Eight bolt heads at a robot's elbow lie at the bottom of an open window in the arm, and need a neat cover against dust and fingers. Datum: the window's machined floor, on the elbow axis; mm.

- Floor: a round seat 92 across; the window is about 50 deep.
- To be covered: a steel ring 84 across and 4 thick, with M10 cap heads on a 68 circle. The heads reach 14 above the floor and out to 84 across.
- Centre: an M6 thread in the floor. A steel spacer, 9 across and 25 long, takes the clamping force; the button head on it is 10.5 across and 3.3 high.
- No load but knocks by hand; the arm moves fast, so nothing may rattle loose.
- Painted like the arm.
- 200 a year.

With no load to carry, this cover only has to be light, tough and cheap at 200 a year. An injection tool would cost more than it saves here, so it is printed in PA12 powder and painted. Printing also lets the thin wall and the post stand without draft.

The cap is 90 mm across, 1 mm clear of the seat's edge, with a 2 mm wall that leaves 86 mm inside for the 84 mm ring and heads. It is 34.5 mm high, well below the window's mouth, and its upper edge is rounded by 9 mm.

In the middle the roof dips by 9 mm, and the screw draws it the last 0.5 mm to the top of the spacer, so the screw's head lies sunk in a dish. A post, 14 mm across, surrounds the spacer down to 1 mm above the floor. The spacer takes the screw's force, and the plastic can't creep and let it loosen. Under the dish there are 22 mm of height, 8 more than the bolt heads need.

Dish and spacer mustn't be equally high, though: with both at 25 mm nothing presses the cap onto the floor, and a print that comes out 0.3 mm low, as PA12 may, rattles under the screw's head. So the outer wall is 0.5 mm longer at its foot, and the dish stands 25.5 mm above the floor until the screw is tight. The head then springs the roof down by 0.2 to 0.8 mm and holds the wall on the floor; the post stays clear of it, so that the wall gets all of this force. Creep takes part of the force with time, but the cap weighs only about 40 g.

The model, in OpenSCAD:

```openscad
// Cap of the elbow (J3). Covers the eight bolt heads in the arm's window; z = 0 is the window's floor.

$fn = 180;

J3_CAP = 90;
J3_CAP_HIGH = 34;
CAP_SLEEVE = 9;
// drawn free: the wall reaches below the floor by as much as the screw springs the roof; the post stays clear of it
CAP_SPRING = 0.5;
POST_GAP = 1;

// An arc as a list of points, from angle a to angle b.
function arc(centre, r, a, b, steps = 32) =
    [for (i = [0:steps]) let (t = a + (b - a) * i / steps) centre + r * [cos(t), sin(t)]];

module cap(d, high) {
    rotate_extrude()
        polygon(concat(
            [[d / 2 - 2, -CAP_SPRING], [d / 2, -CAP_SPRING]],
            arc([d / 2 - 9, high - 9], 9, 0, 90),
            [
                [50 / 2, high],
                [40 / 2, high - 9],
                [(CAP_SLEEVE + 0.2) / 2, high - 9],
                [(CAP_SLEEVE + 0.2) / 2, POST_GAP],
                [14 / 2, POST_GAP],
                [14 / 2, high - 12],
                [43 / 2, high - 12],
                [53 / 2, high - 3],
                [d / 2 - 9, high - 3],
                [d / 2 - 2, high - 11]
            ]
        ));
}

cap(J3_CAP, J3_CAP_HIGH);
```
